When the two rolls of a rubber mill are wound together, four of these pieces must stop them 0.5 mm before they touch. Each is fixed to the flat face of a rear bearing block, in an M16 hole tapped 26 mm deep, 100 mm above or below the roll's axis; the flat face of the front block comes toward it, and is 60.5 mm away when the rolls are 0.5 mm apart. A forced handwheel can press with about 45 kN on each pair; 240 pieces are needed a year.

The one size that matters is the length from seat to end, 60.5 mm. All four must be alike, or the rolls would stop out of parallel. So I make the stop in one piece, with no locknut that could shift.

Hexagon bar, 30 mm across flats, gives the spanner its grip without any milling. Both ends are turned. The M16 stud is 22 mm long and stays clear of the hole's bottom. Next to the seat it is relieved to 13 mm over 4 mm, so that the thread runs out and the shoulder seats flat.

Each stop takes half of 45 kN. Its ring-shaped seat is 779 - 201 = 578 mm², which gives 39 MPa, low for C45 steel. The piece is blackened against rust.

CAD program (FreeCAD, mm):

```python
"""Nip stop."""

import math

import FreeCAD as App
import Part
from FreeCAD import Vector

ROLL_D = 360
NIP = 2
NIP_MIN = 0.5
ROLL_Y = (ROLL_D + NIP) / 2
BLOCK_TO_NIP = 150
STOP_FLATS = 30
STOP_STUD = 22
STOP_RELIEF = (13, 4)
STOP_PIN_L = 2 * (ROLL_Y - BLOCK_TO_NIP) - (NIP - NIP_MIN)


def circle(d, count, start=0):
    """Evenly spaced points on a circle of diameter d; here the hexagon's corners."""
    turns = [math.radians(start + 360 * k / count) for k in range(count)]
    return [Vector(d / 2 * math.cos(t), d / 2 * math.sin(t), 0) for t in turns]


def turned(profile):
    """A profile of (diameter, z), revolved about z."""
    points = [Vector(d / 2, 0, z) for d, z in profile]
    face = Part.Face(Part.makePolygon(points + points[:1]))
    return face.revolve(Vector(0, 0, 0), Vector(0, 0, 1), 360)


def hexagon(flats, length):
    points = circle(flats / math.cos(math.pi / 6), 6)
    face = Part.Face(Part.makePolygon(points + points[:1]))
    return face.extrude(Vector(0, 0, length))


def make_nip_stop():
    """Keeps the rolls from touching."""
    root, relief = STOP_RELIEF
    head = hexagon(STOP_FLATS, STOP_PIN_L)
    stud = turned([(0, 0), (root, 0), (root, -relief), (16, -relief), (16, 1.5 - STOP_STUD), (root, -STOP_STUD), (0, -STOP_STUD)])  # M16
    return head.fuse(stud).removeSplitter()


result = make_nip_stop()
Part.show(result)
```
